A bench robot's base is closed from below by a round sheet cover. This part keeps splashes and dust out of the joint between them, to IP54.

- Seat: a flat land in the base, from the Ø82 opening to a Ø100 recess wall, 5 mm above the mounting plane.
- Cover: flat aluminium, Ø99 x 1.5.
- Four M3 button screws on a 91 mm circle, 90° apart, pull the cover up. Their heads are 1.65 mm high and must stay inside the recess.
- The cover comes off when the supply cable is changed, and the seal must work again afterwards.
- 600 a year.

The recess has 5 mm for seal, cover and screw heads. Cover and heads take 3.15, which leaves 1.85. I choose 1.5 mm sheet of soft closed-cell silicone sponge, pressed to about 1.2. That 20% squeeze takes up small waves in the cover, and silicone springs back for the next closing.

Solid silicone would be too stiff. It needs about 0.5 MPa for that squeeze, or 4.3 N on each millimetre of the ring. Between two screws, 64 mm apart, this bows the cover's rim by some 0.5 mm, reckoned as a strip 20 mm wide and held at both ends. That is more than the 0.3 mm squeeze it comes from. The load eases as the rim gives way, but little squeeze would be left there. Soft sponge needs about 0.05 MPa, and the rim bows by only 0.05 mm. Nothing stops the screws at 1.2, so each goes 0.6 of a turn past first contact, with thread locker to keep it there.

The ring is Ø99 outside like the cover, so it drops into the Ø100 recess, and Ø82 inside, so nothing hangs into the opening. Its 8.5 mm width lets the screws pass through the rubber. The 3.2 mm holes leave 2.9 mm of seal inside them and 2.4 outside, so the inner edge runs unbroken past every screw.

It is laser cut from sheet. At 600 a year a flat ring doesn't need a mould or a die.

CAD program (CadQuery, mm):

```python
"""Base gasket."""

import cadquery as cq

CLEAR = {2: 2.2, 2.5: 2.7, 3: 3.2, 4: 4.3, 5: 5.3, 6: 6.6}
GASKET = 1.5
BASE_BORE = 82
COVER = 99
COVER_R = 45.5

result = (
    cq.Workplane("XY")
    .circle(COVER / 2)
    .circle(BASE_BORE / 2)
    .extrude(GASKET)
    .faces(">Z")
    .workplane(origin=(0, 0, GASKET))
    .polarArray(COVER_R, 45, 360, 4)
    .hole(CLEAR[3])
)
```
